Inside a vibrating feeder bowl, plastic mouldings of 40 x 20 x 7 mm, 2 g each, must climb from the floor to a notch in the wall. This part is their path.

Datum is the bowl's axis and the top of its floor. The wall's inside radius is 174.1 mm. Next to it the floor is flat for 30 mm; further in, it slopes up to the middle, where loose parts are poured. Parts travel anticlockwise seen from above. The path must end at 95°, counted anticlockwise from the bowl's x-axis, with its surface 153.4 mm above the floor, where the notch lets parts out. At 127° an air jet's boss and fitting reach in from the wall, right across the path; their underside is 124.5 mm above the floor.

The bowl shakes at 50 Hz, and parts hop forward 60 to 100 mm/s at best on a gentle slope. They may arrive in any pose, even on end, and must not jam. A joint or step in the path would stop them. The finished bowl is lined. Twelve a year.

The path is one helical shelf, 2.75 turns at 55 mm pitch. That makes a slope of 3.1° at its middle radius of 161.3 mm. Between turns there is 53 mm of headroom, so even a part standing 40 mm high passes there.

It does not pass the air jet. At 127° the last turn's surface is 103.2 mm above the floor, which leaves only 21 mm under the jet: a part on end strikes it and can jam. So the wall's designer is asked for a strip of 1.9 mm stainless sheet, 66 mm long and 14 mm high, 10 mm above the path. It is welded to the wall at 80°, where the path is 96 mm above the floor, and slants to the path's inner edge at 102°. A flat part has 3 mm left under it, for the lining and for its hops. The strip sweeps whatever stands higher than a flat part back to the floor. What passes under it is at most 10 mm high, and clears the jet by 11 mm. The strip is a piece of its own, and must be on before the bowl is lined. It doesn't touch the path, so the model below is the path alone.

The shelf is 25.4 mm wide. A part hugging the curved wall reaches about 21 mm in, which leaves 4 mm spare and no room for two lying flat abreast. Parts on edge, 7 mm thick, can go side by side as far as the strip. The outer edge stops 0.1 mm from the wall, ready for welding.

It is 304 flat bar, 25.4 x 2 mm, rolled on edge in one length of about 2.8 m. Flat rings cut from sheet would need joints, and each would be a step. Rolling strains the edges by 12.7 / 161.3 = 8%, which 304 takes easily.

The foot is ground at 15° to a 0.1 mm edge, so parts run up onto it from the floor. The lining goes on after welding.

The part in FreeCAD (millimetres):

```python
"""Left bowl spiral.

Drawn about the bowl's axis with its foot at +x, and the middle of the bar's thickness there at z = 0.
In the bowl it is turned 185 degrees anticlockwise, and z = 0 lies 1.1 above the floor's top.
"""

import math
import FreeCAD as App
import Part
from FreeCAD import Vector

sheet = 1.9
width, thickness = 25.4, 2    # spiral
r = 176
turns, pitch = 2.75, 55
shelf_r = r - sheet - 0.1 - width / 2
FEATHER = 15
FEATHER_EDGE = 0.1


def wound(width, thickness, radius, turns, pitch):
    """Flat bar rolled to a helix; it rises from +x."""
    path = Part.Wire(Part.makeHelix(pitch, pitch * turns, radius).Edges)
    climb = math.atan2(pitch, 2 * math.pi * radius)
    middle = Vector(radius, 0, 0)
    out = Vector(width / 2, 0, 0)
    up = Vector(0, -math.sin(climb), math.cos(climb)) * (thickness / 2)
    corners = [middle - out + up, middle + out + up, middle + out - up, middle - out - up]
    section = Part.makePolygon(corners + corners[:1])
    return path.makePipeShell([section], True, True)


edge, rise = FEATHER_EDGE - thickness / 2, math.tan(math.radians(FEATHER))
low = shelf_r - (width + 6) / 2
points = [
    Vector(low, -1, edge - rise),
    Vector(low, 20, edge + 20 * rise),
    Vector(low, -1, edge + 20 * rise),
]
wedge = Part.Face(Part.makePolygon(points + points[:1])).extrude(Vector(width + 6, 0, 0))

result = wound(width, thickness, shelf_r, turns, pitch).cut(wedge)
Part.show(result)
```
